Beside a laser head's beam hangs a powder lance that must be aimed and then stay put. Datum is the beam axis at the underside of the mirror block. The lance's holder has a 14 mm trunnion, 26 mm long, parallel to that underside, 141 mm from the beam and 74 mm down; it must turn, and slide 3 mm each way, until clamped. The holder is 20 mm wide, centred on the beam's plane. The underside offers two M5 threads, 56 and 74 mm out, and two 4 mm dowels, 47 and 88 mm out, all 23 mm beside that plane; the dowels stand out 5 mm. Another block fills the space up to 38 mm from the beam. A knock of 30 N may hit the lance's tip, 202 mm from the trunnion. Hot spatter is about. 200 a year.

Foot, arm and eye all lie in one plane beside the lance, so the bracket is one profile cut from 20 mm plate. It starts 3 mm beside the holder, which gives the wanted slide.

The eye is reamed to 14 mm and slit below by 1.5 mm. An M5 screw across the slit closes it. With 4 kN and a friction of 0.12 it holds at least 2 × 0.12 × 4,000 × 7 mm = 6.7 N m, against the knock's 30 × 0.202 = 6.1.

The arm is about 15 mm deep. At its root the knock brings 7.2 N m on 750 mm³, or 10 MPa.

The foot is 10 mm thick and starts 42 mm out, clear of the other block. One dowel hole is round, the other a slot of 4 x 4.5 mm that points at it, so a small error of spacing doesn't jam.

6061 plate is laser-cut with stock on the seat. Seat and pin holes are milled in one set-up.

CAD program (CadQuery, mm):

```python
"""Feed bracket. x leads out from the beam, y up and z away from the lance.

The origin lies 86 mm above the brief's datum and 13 mm beside the beam's plane, level with the bracket's near face.
"""

import math
import cadquery as cq

DOWEL_ROOM = 0.25  # each way along a dowel's slot
DRILL_POINT = 140
CLEAR = {3: 3.4, 4: 4.5, 5: 5.5, 6: 6.6, 8: 9, 10: 11, 12: 13.5, 20: 22}


def dowel_slot(d):
    """H7 across. It points at the other dowel and takes up the scatter of their distance."""
    return d + 2 * DOWEL_ROOM, d


BLOCK_H = 86
FEED_T = 20
FEED_ANGLE = 36
FOCUS_POINT = -354
TRUNNION_D = 14
FEED_SCREWS, FEED_PINS = (56, 74), (47, 88)
HOLDER_HALF = 12
EYE_DROP, EYE_SLIT, FEED_FOOT = 22, 1.5, 10
FEED_EYE = (240 * math.sin(math.radians(FEED_ANGLE)), FOCUS_POINT + 240 * math.cos(math.radians(FEED_ANGLE)))


def feed_outline():
    """The corners of the bracket; a third number rounds that corner."""
    y, z = FEED_EYE
    under, inner, outer = -BLOCK_H - FEED_FOOT, y - HOLDER_HALF, y + HOLDER_HALF
    return [(42, -BLOCK_H), (42, under), (84, under, 9), (inner, z + 6, 9), (inner, z - EYE_DROP, 3), (outer, z - EYE_DROP, 3),
            (outer, z + 8, 9), (96, -BLOCK_H - 1), (96, -BLOCK_H)]


points = feed_outline()
part = cq.Workplane("XY").polyline([p[:2] for p in points]).close().extrude(FEED_T)
for u, v, r in (p for p in points if len(p) == 3):
    part = part.edges(cq.selectors.NearestToPointSelector((u, v, FEED_T / 2))).fillet(r)

# eye
eye = cq.Workplane("XY").center(*FEED_EYE).circle(TRUNNION_D / 2).extrude(FEED_T)

# screw holes and pin slot, down from the seat
seat = cq.Workplane("XZ", origin=(0, -BLOCK_H, FEED_T / 2))
screw_holes = seat.pushPoints([(x, 0) for x in FEED_SCREWS]).circle(CLEAR[5] / 2).extrude(FEED_FOOT)
pin_slot = seat.center(FEED_PINS[0], 0).slot2D(*dowel_slot(4)).extrude(6)

# pin hole, reamed 4 over a 3.8 drill
core = 3.8
point = core / 2 / math.tan(math.radians(DRILL_POINT / 2))
pin_hole = (
    cq.Workplane("XY", origin=(FEED_PINS[1], -BLOCK_H, FEED_T / 2))
    .polyline([(0, 0), (2, 0), (2, -6), (core / 2, -6), (core / 2, -7), (0, -7 - point)])
    .close()
    .revolve(360, (0, 0, 0), (0, 1, 0))
)

# clamp screw hole and clamp thread, either side of the slit
clamp = cq.Workplane("YZ", origin=(FEED_EYE[0], FEED_EYE[1] - 14, FEED_T / 2))
clamp_screw_hole = clamp.circle(CLEAR[5] / 2).extrude(HOLDER_HALF)
clamp_thread = clamp.circle(5 / 2).extrude(-HOLDER_HALF)

# slit
slit = cq.Workplane("XY").box(EYE_SLIT, EYE_DROP, FEED_T).translate((FEED_EYE[0], FEED_EYE[1] - EYE_DROP / 2, FEED_T / 2))

result = (
    part.cut(eye)
    .cut(screw_holes)
    .cut(pin_slot)
    .cut(pin_hole)
    .cut(clamp_screw_hole)
    .cut(clamp_thread)
    .cut(slit)
)
```
